Under a lifting handle, a swivel lets a suction frame turn and tilt. This part closes the swivel's housing from below, carries the frame and passes the vacuum. Heights are from the housing's lower face.

- Housing: 67 mm outside, 52.05 mm bore, four M4 threads on a 59.5 mm circle.
- A plastic seat turns inside. Its 37.85 mm spigot hangs 2 mm below the face and has an O-ring 1 mm above it, for which this part provides the sealing bore. Its 50 mm flange begins 5 mm above the face.
- The seat holds a 30 mm steel ball, which tilts up to 15°. The ball's centre is 12 mm above the face, and its underside is cut flat 2 mm below the face.
- Frame: bar of rectangular steel tube, 30 mm wide, with an M16 x 1.5 thread 15.5 mm deep. An O-ring lies in a 19.6 mm recess at its mouth. Round the threaded boss a low weld seam lies between 21 and 28 mm diameter.
- Load: 530 N pull, often off centre.
- Vacuum way of at least 7 mm.
- 120 a year.

One turned piece of 6061 does all three jobs, so there is no extra joint to leak.

On top, a 51.9 mm pilot rises 4 mm into the housing and centres it. Its 38 mm bore spans the seat's O-ring. The floor lies 2.4 mm below the housing's face, so the spigot turns with 0.4 mm under it.

The tilted ball needs more room. A sharp upper rim on the 8 mm vacuum hole would be √(4² + 14.4²) = 14.95 mm from the ball's centre, and the ball's radius is 15 mm, so beyond about 5.5° of tilt its round side would foul the rim by 0.05 mm. The rim therefore has a 1 mm chamfer. Its upper edge is √(5² + 14.4²) = 15.24 mm from the centre, which leaves 0.24 mm.

Below, a threaded nipple, M16 x 1.5 and 13 mm long, screws into the frame. An 8 mm hole runs through it for the vacuum. At its relief 95 mm² remain, and 530 N gives under 6 MPa.

Off-centre loads should not bend the nipple. The disc is therefore 90 mm across and bears along 90 mm of the bar. A ring recess 1 mm deep, from 21 to 28 mm diameter, clears the weld seam, so the disc seats flat and squeezes the O-ring.

The disc is 9 mm thick, which lets the M4 heads sink 4.5 mm into it. The part is anodised.

The part in FreeCAD (millimetres):

```python
"""Swivel base. z = 0 is the ball's centre, 12 above the housing's lower face."""

import FreeCAD as App
import Part
from FreeCAD import Vector
from math import cos, radians, sin

FINE, RELIEF = 1.5, 2.4  # pitch of most fine threads, and how far their relief lies under the diameter
CLEAR = {3: 3.4, 4: 4.5, 5: 5.5, 6: 6.6, 8: 9, 12: 13.5, 16: 18}  # ISO 273 clearance holes
LEAD_IN = 0.5  # chamfer of bores and shaft ends
PLUG_THREAD = 16
STEM_BORE = 8
THRUST_BEARING = (35, 52, 12)  # 51107
SEAT_SPIGOT = (38, 7)
HOUSING_Z = (-12, 16)
HOUSING_PCD = 59.5
HOUSING_SCREWS = 4
HEAD_RECESS = (8, 4.5)  # for M4
SWIVEL_BASE_D, SWIVEL_BASE_T, SWIVEL_PILOT, SWIVEL_FLOOR, SWIVEL_NIPPLE_L = 90, 9, 4, -14.4, 13
SEAM_RELIEF = (21, 28, 1)
RIM_CHAMFER = 1  # of the vacuum hole's upper rim: clears the tilted ball
FRAME_TOP = HOUSING_Z[0] - SWIVEL_BASE_T


def half_section(*corners):
    """Half the section of a round piece: corners (diameter, z), or (diameter, z, chamfer)."""
    points, outline = [Vector(c[0] / 2, 0, c[1]) for c in corners], []
    for k, corner in enumerate(corners):
        if len(corner) > 2:
            for n in (k - 1, (k + 1) % len(points)):
                outline.append(points[k] + (points[n] - points[k]).normalize() * corner[2])
        else:
            outline.append(points[k])
    return Part.Face(Part.makePolygon(outline + outline[:1]))


def hole(at, d, depth):
    return Part.makeCylinder(d / 2, depth, at)


def polar(r, angle):
    return r * cos(radians(angle)), r * sin(radians(angle))


def bolt_circle(pcd, count, first=0):
    return [polar(pcd / 2, first + 360 * k / count) for k in range(count)]


HOUSING_HOLES = bolt_circle(HOUSING_PCD, HOUSING_SCREWS, 45)

face, pilot, tip, relief = HOUSING_Z[0], THRUST_BEARING[1] - 0.1, FRAME_TOP - SWIVEL_NIPPLE_L, FRAME_TOP - 1.5 * FINE
section = half_section(
    (STEM_BORE, tip),
    (PLUG_THREAD, tip, 1),
    (PLUG_THREAD, relief),
    (PLUG_THREAD - RELIEF, relief),
    (PLUG_THREAD - RELIEF, FRAME_TOP),
    (SWIVEL_BASE_D, FRAME_TOP, LEAD_IN),
    (SWIVEL_BASE_D, face, 2),
    (pilot, face),
    (pilot, face + SWIVEL_PILOT, LEAD_IN),
    (SEAT_SPIGOT[0], face + SWIVEL_PILOT, LEAD_IN),
    (SEAT_SPIGOT[0], SWIVEL_FLOOR),
    (STEM_BORE, SWIVEL_FLOOR, RIM_CHAMFER),
)
base = section.revolve(Vector(0, 0, 0), Vector(0, 0, 1), 360)

inside, outside, depth = SEAM_RELIEF
seam = Vector(0, 0, FRAME_TOP)
base = base.cut(hole(seam, outside, depth).cut(hole(seam, inside, depth)))

for x, y in HOUSING_HOLES:
    at = Vector(x, y, FRAME_TOP)
    base = base.cut(hole(at, CLEAR[4], SWIVEL_BASE_T))
    base = base.cut(hole(at, *HEAD_RECESS))

result = base
Part.show(result)
```
